- Lower half of the case for a small drone's camera, hung under the battery door.
- Datum: middle of the case's seam, z up, lens toward -y.
- Upper half: meets this one at z 0, and must not shift on it.
- Camera head: 8 mm wide and high, from y -16 to -12, centred on z 0; its barrel, 7 mm across, runs 5 mm forward.
- Camera board: 19 x 21 x 1 mm, centred at y 1, top face at z 0, with a 7 x 7 x 0.9 mm chip below. It gives off up to 0.9 W.
- Door: three posts pass through holes in the upper half's roof, with less than 0.1 mm of play all round, and end at z 0, at x 7 and -7, y -12.5, and at x 0, y 14.5. Screws of 1.7 x 6 mm come from below.
- The floor is at z -15.7 when the craft stands. Keep forward of y 21, for a finger at the door's latch.
- Hard landings and dust; 100,000 a year.

Camera, board and screws all go in along z, so this is a plain ABS tray, injection moulded without side cores. It measures 24 x 40 mm, with 1 mm walls and 3 degrees of draft. A depth of 6.2 mm leaves 9.5 mm to the floor.

Ribs do the holding. Two pairs at the sides are notched 1 mm deep, so the board lies flush with the seam and the upper half can shut it in. Others cradle the camera head, and half of a 7.16 mm opening fits round the barrel.

Under each door post a 5.6 mm boss rises to the seam, with a well for the screw's head from below. Only 1.3 mm of plastic is left under the head, so the screw has 4.7 mm in the post and clamps the tray straight to it.

Four tabs stand 1.2 mm above the seam and locate the upper half sideways, with 0.2 mm of play on each side. They don't stop it lengthwise; the door's posts, which pass through its roof, do that. Four slots, 11 x 1.3 mm, in the floor let out the board's heat.

CAD program (CadQuery, mm):

```python
"""Camera bottom."""

import math
import cadquery as cq

WALL = 1.0
DRAFT = 0.75
CLEAR_D = 1.9
WELL_D = 3.5
WELL_BOSS_D = 5.6
CASE_W = 24
CASE_L = 40
CASE_HALF = 6.2
CASE_CORNER = 7
CASE_SCREWS, CASE_WELL_Z, CASE_RIB = [(7, -12.5), (-7, -12.5), (0, 14.5)], -1.3, 1.2
CASE_TABS = [(side, y) for side in (1, -1) for y in (-12.5, 12.5)]
BARREL_D, HOLDER, HOLDER_FRONT, HOLDER_REAR = 7, 8, -16, -12
WIFI_W, WIFI_L, WIFI_T, WIFI_Y, WIFI_RIBS = 19, 21, 1, 1, (-7.5, 9.5)


def lean(height, draft=DRAFT):
    return abs(height) * math.tan(math.radians(draft))


def post(d, tip, root, draft=DRAFT):
    """A round boss or core pin: d across at its tip, and growing toward its root."""
    return cq.Solid.makeCone(
        d / 2, d / 2 + lean(root - tip, draft), abs(root - tip), cq.Vector(0, 0, tip), cq.Vector(0, 0, root - tip)
    )


def pad(length, width, tip, root, draft=DRAFT):
    """A rib, pad or pocket: length x width at its tip, and growing toward its root."""
    grow = lean(root - tip, draft)
    return (
        cq.Workplane("XY", origin=(0, 0, root))
        .rect(length + 2 * grow, width + 2 * grow)
        .extrude(tip - root, taper=draft)
        .val()
    )


def at(points, shape):
    """A copy of the shape at each of the points."""
    return cq.Workplane("XY").pushPoints(points).eachpoint(lambda loc: shape.moved(loc))


def case_body(side, inset=0.0):
    """Half of the camera case as a solid, or the room `inset` within it."""
    outline = (
        cq.Sketch()
        .rect(CASE_W - 2 * inset, CASE_L - 2 * inset)
        .vertices()
        .fillet(CASE_CORNER - inset)
    )
    return (
        cq.Workplane(cq.Plane((0, 0, 0), (1, 0, 0), (0, 0, side)))
        .placeSketch(outline)
        .extrude(CASE_HALF - inset, taper=3)
        .faces(">Z" if side > 0 else "<Z")
        .edges()
        .fillet((2.5 if side > 0 else 4.5) - inset)
    )


def lens_opening():
    return cq.Workplane("XZ", origin=(0, HOLDER_FRONT + 0.2, 0)).circle(BARREL_D / 2 + 0.08).extrude(6.4)


def case_half(side):
    """What both halves share: the shell, the cradle of the camera head, and the ribs that hold its board."""
    deep = side * CASE_HALF
    holder_y = (HOLDER_FRONT + HOLDER_REAR) / 2
    holder_x = (HOLDER - 3.4) / 2
    room = (
        case_body(side, WALL)
        .cut(at([(0, HOLDER_FRONT - 0.72), (0, HOLDER_REAR + 0.72)],
                pad(HOLDER + 2 - side, CASE_RIB, side * 2, deep, draft=0.55)))
        .cut(at([(-holder_x, holder_y), (holder_x, holder_y)],
                pad(CASE_RIB, 5, side * (HOLDER / 2 + 0.05), deep)))
        .cut(at([(x * CASE_W / 2, y) for x in (1, -1) for y in WIFI_RIBS],
                pad(CASE_W - WIFI_W + 3.4, CASE_RIB, 0, deep, draft=0.55)))
    )
    if side < 0:
        room = (
            room
            .cut(at(CASE_SCREWS, post(WELL_BOSS_D, 0, deep)))
            .cut(at([(x * (CASE_W / 2 - WALL), y) for x, y in CASE_TABS],
                    pad(3.4, CASE_RIB + 0.3, 0, deep)))
        )
    return case_body(side).cut(room).cut(lens_opening())


def case_wells():
    return at(CASE_SCREWS, post(WELL_D, CASE_WELL_Z, -CASE_HALF - 1))


board = cq.Workplane("XY", origin=(0, WIFI_Y, -WIFI_T)).box(
    WIFI_W + 0.2, WIFI_L - 1, WIFI_T, centered=(True, True, False)
)
screw_holes = cq.Workplane("XY", origin=(0, 0, -2)).pushPoints(CASE_SCREWS).circle(CLEAR_D / 2).extrude(4)
vents = (
    cq.Workplane("XY", origin=(0, WIFI_Y, -CASE_HALF))
    .rarray(1, 3.5, 1, 4)
    .slot2D(11, 1.3)
    .extrude(2)
)
# tabs that locate the upper half sideways
tabs = at(
    [(x * (CASE_W / 2 - WALL - 0.85), y) for x, y in CASE_TABS],
    pad(CASE_RIB, CASE_RIB, 1.2, -0.5, draft=3),
)

result = (
    case_half(-1)
    .cut(board)
    .cut(case_wells())
    .cut(screw_holes)
    .cut(vents)
    .union(tabs)
)
```
